- Joins a swivel castor to the underside of a frame rail on a wheeled walking trainer.
- The rail is steel tube, 63.5 mm wide with 12 mm corner radii and a 2 mm wall. Taking the rail's end as datum, the castor's axis lies 38 mm in, on the centre line, where the rail has a 23 mm opening.
- Castor: M12 stem, 20 mm long, with a 42 mm flange that bears from below.
- An M12 weld nut goes on top, inside that opening; its pilot is 14.8 mm across and 1.2 high.
- Load: 700 N upward, offset by up to 22 mm from the stem, in any direction.
- Must not stick out past the rail's end or sides.
- 600 needed a year.

A 2 mm rail wall can't carry a castor stem, so the plate spreads its load. It is a laser-cut rectangle of S235, 63.5 × 76 × 6.35 mm, welded under the rail.

The width equals the rail's. Since the rail's corners are rounded, an open groove remains along both sides for the weld. The 76 mm length puts the stem in the middle, 38 mm from the rail's end.

Tapping the plate itself would give only 6.35 / 1.75 = 3.6 turns of M12, so the thread is left to the weld nut. The single 15 mm hole locates its 14.8 mm pilot. The corners have a 4 mm radius.

The part in OpenSCAD (millimetres):

```openscad
// Castor plate. The origin lies on the castor's axis, 38 mm from the rail's end, in the underside; Y runs along the rail and Z up to it.

$fn = 96;

PLATE_6 = 6.35;
RAIL_WIDTH = 63.5;
CASTOR_PLATE_LENGTH = 76;
CORNER_RADIUS = 4;
PILOT_D = 15;  // pilot of a DIN 929 M12 weld nut
eps = 0.01;

module rounded_rectangle(width, length, r) {
    offset(r = r)
        square([width - 2 * r, length - 2 * r], center = true);
}

difference() {
    linear_extrude(height = PLATE_6)
        rounded_rectangle(RAIL_WIDTH, CASTOR_PLATE_LENGTH, CORNER_RADIUS);
    translate([0, 0, -eps])
        cylinder(d = PILOT_D, h = PLATE_6 + 2 * eps);
}
```
